Floor of a tabletop chess robot, one a year. Millimetres from the board's middle; x toward the player, y toward the far side.
- Carries about 6 kg. May weigh 5 kg. Room 700 x 700. Stands on four stick-on feet.
- Screwed from below: belt beam, M4 at x -270, -141, 166, y 281.5, 300.5; board frame, 2.9 screws at (±194, ±100), (±100, ±190); socket posts, M3 at x -346, y -106.65, -73.35, -17, 30.
- Screwed from above: rail, 3.5 at x -334 to 126 every 115, y -254, -232; circuit boards, 2.9 at x 0, ±160, y -140, 20, 140, and x -130, -86, -46, -6, y 324; chain, 3 at x 36, 44, y 325; switches, 4.8 at (210, 234), (-279, 312), (-279, 324).
- Eight posts, spigots 6 x 8, at x ±40, ±120, y ±60.
- A motor at x -334 to -292, beyond y 305, hangs 4.7 below the top face.

The mass limit picks the material. A 600 mm square of 12 mm plywood weighs about 2.9 kg; in aluminium it would be 11.7 kg. At 600 mm the outermost screw still has 5 mm of wood beside it.

Twelve millimetres gives the 8 mm spigots a full seat and lets short wood screws bite without coming through.

The screws from below have 10 mm recesses, 5 mm deep, so that their heads don't touch the table. That leaves 7 mm of wood under each head. Screws from above get pilot holes, and the posts get 6.1 mm holes for glue.

The motor hangs below the top face, so a notch 46 mm wide runs in from the far edge to y = 302. It clears the motor by almost 2 mm on each side. Its inner corners have a 4 mm radius, which suits the router.

Every hole goes right through or opens downward, so the whole base is routed from the underside in one set-up. Then it is painted.

CAD program (CadQuery, mm):

```python
"""Base."""

import cadquery as cq

SIDES = (-1, 1)
CLEARANCE = {2: 2.4, 3: 3.4, 4: 4.5, 5: 5.5}
PILOT = {2.9: 2.1, 3: 2.1, 3.5: 2.5, 4.8: 3.5}
FOOT_H = 3
BASE_X, BASE_Y, BASE_T, BASE_CORNER = (-357, 243), (-261, 339), 12, 2
DECK = FOOT_H + BASE_T
BASE_RECESS, BASE_RECESS_D = 5, 10  # screw heads lie sunk in the underside
NOTCH_X, NOTCH_Y, NOTCH_R = (-336, -290), 302, 4  # room for the X motor
GRID = 40
BOARD_L = 400
BOARD_W = 392
FRAME_WALL = 12
FRAME_SCREWS = [(i * (BOARD_L - FRAME_WALL) / 2, j * 100) for i in SIDES for j in SIDES] + [
    (i * 100, j * (BOARD_W - FRAME_WALL) / 2) for i in SIDES for j in SIDES]
POSTS = [(i * GRID, j * 1.5 * GRID) for i in (-3, -1, 1, 3) for j in SIDES]
POST_SEAT = 6.1
PCB_SCREWS = [(i * GRID, j * GRID) for i in (-4, 0, 4) for j in (-3.5, 0.5, 3.5)]
BEAM_L = 480
SADDLE_U = 22
SHELF_MIDDLE = 151
FIXING_V = 9.5
FIXINGS = [(u, s * FIXING_V) for u in (SADDLE_U, SHELF_MIDDLE, BEAM_L - SADDLE_U) for s in SIDES]
X_START = -292
X_LINE = 291
RAIL_Y = -243
RAIL_X = (-364, 246)
RAIL_SCREWS = [(RAIL_X[0] + 30 + 115 * k, s * 11) for k in range(5) for s in SIDES]
BRACKET_HOLES = (15, 27)
X_FAR_SWITCH, X_HOME_SWITCH = (210, 261), (-279, BASE_Y[1])
LINK_H = 11
END_HOLES = (11, 19)
X_CHAIN_PIN = (55, 325, DECK + LINK_H / 2)
PLUG_X = -346
POWER_PLUG = (-90, 33.3, 15)
SIGNAL_PLUG = (6.5, 47, 25)
PLUG_POSTS = [(PLUG_X, y + s * holes / 2) for y, holes, _ in (POWER_PLUG, SIGNAL_PLUG) for s in SIDES]
JUNCTION_AT = (-68, 328.5)
JUNCTION_ROW = 4.5
JUNCTION_HOLES = [(x, -JUNCTION_ROW) for x in (-62, -18, 22, 62)]
JUNCTION_SCREWS = [(JUNCTION_AT[0] + x, JUNCTION_AT[1] + y) for x, y in JUNCTION_HOLES]
BASE_BOLTS = {4: [(X_START + u, X_LINE + v) for u, v in FIXINGS], 3: PLUG_POSTS + FRAME_SCREWS}
BRACKET_SCREWS = [(X_FAR_SWITCH[0], X_FAR_SWITCH[1] - BRACKET_HOLES[1]), *[(X_HOME_SWITCH[0], X_HOME_SWITCH[1] - y) for y in BRACKET_HOLES]]
CHAIN_SCREWS = [(X_CHAIN_PIN[0] - x, X_CHAIN_PIN[1]) for x in END_HOLES]
BASE_PILOTS = {2.9: PCB_SCREWS + JUNCTION_SCREWS + CHAIN_SCREWS, 3.5: [(x, RAIL_Y + y) for x, y in RAIL_SCREWS], 4.8: BRACKET_SCREWS}


def drill(points, d, depth):
    """Cutters for holes from points on the underside."""
    return cq.Workplane("XY").pushPoints(points).circle(d / 2).extrude(depth)


def plate(x, y, corner):
    return (
        cq.Workplane("XY")
        .center(sum(x) / 2, sum(y) / 2)
        .rect(x[1] - x[0], y[1] - y[0])
        .extrude(BASE_T)
        .edges("|Z")
        .fillet(corner)
    )


base = plate(BASE_X, BASE_Y, BASE_CORNER).cut(
    plate(NOTCH_X, (NOTCH_Y, BASE_Y[1] + 2 * NOTCH_R), NOTCH_R))
for m, points in BASE_BOLTS.items():
    base = base.cut(drill(points, CLEARANCE[m], BASE_T))
    base = base.cut(drill(points, BASE_RECESS_D, BASE_RECESS))
for d, points in BASE_PILOTS.items():
    base = base.cut(drill(points, PILOT[d], BASE_T))
base = base.cut(drill(POSTS, POST_SEAT, BASE_T))

result = base
```
